Each wheel unit of a transporter steers on a slewing ring bolted under a welded frame. Welding leaves the frame's 30 mm seat plates out of true. This piece gives the ring a true face to sit on.

From the steering axis:

- Above: the seat plate, with a 350 mm opening, to which the piece is welded.
- Below: the ring's fixed half, 350 mm bore, with 24 M20 threads on a 400 mm circle, the first at 7.5 degrees, and two 12 mm dowels on the same circle at 90 and 270 degrees.
- Screws come from above, through seat and piece.
- A rotary union stands in the opening, which must stay clear: its elbows and hoses turn with the wheel unit, and reach 170 mm from the axis.
- Load: 235 kN upward, a tilting moment of 70 kN m and 43 kN m of steering torque.
- All four mounts of a vehicle must end up in one plane, without thinning the seats.
- Needed: 80 a year.

Facing the seat itself would thin a loaded plate, so a separate ring takes the cut. It is laser-cut S355, welded under the seat with 3 mm to spare and faced to 9 mm once the frame is finished. All four can then be cut to one plane in one setting.

The bore follows the 350 mm opening. The outside is 456 mm, which leaves 17 mm of metal beyond the 22 mm screw holes; inside them there are 14 mm. A wider ring would only add area to machine. Less its holes, the face is about 57,800 mm², so 235 kN presses on it with 4 MPa, and the tilting moment adds about 13 MPa at the rim.

The 24 screw holes and two 12 mm dowel holes are drilled together with the seat after welding. That way they line up whatever the heat has done.

The model, in CadQuery:

```python
"""Ring pad. Welded under the seat, and faced in the finished frame for the slewing ring's fixed half; z downward"""

from math import cos, radians, sin
import cadquery as cq

SLEW_BORE = 350
SLEW_PCD = 400
SLEW_BOLTS = 24
RING_PAD_D = 456
RING_PAD_T = 9
DOWEL_D = 12
SEAT_DOWELS = (90, 270)


def polar(r, angle, centre=(0, 0)):
    return centre[0] + r * cos(radians(angle)), centre[1] + r * sin(radians(angle))


def ring_of(pcd, count, start=0):
    return [polar(pcd / 2, start + 360 * k / count) for k in range(count)]


SEAT_HOLES = ring_of(SLEW_PCD, SLEW_BOLTS, 180 / SLEW_BOLTS)


def ring_fixings(body, bolts, pcd, dowels):
    """The holes for a slewing ring's bolts and dowels."""
    for d, spots in ((22, bolts), (DOWEL_D, [polar(pcd / 2, angle) for angle in dowels])):
        body = body.faces(">Z").workplane(origin=(0, 0, 0)).pushPoints(spots).hole(d)
    return body


stock = 0

pad = (
    cq.Workplane("XY")
    .circle(RING_PAD_D / 2)
    .circle(SLEW_BORE / 2)
    .extrude(RING_PAD_T + stock)
)
pad = ring_fixings(pad, SEAT_HOLES, SLEW_PCD, SEAT_DOWELS)

result = pad
```
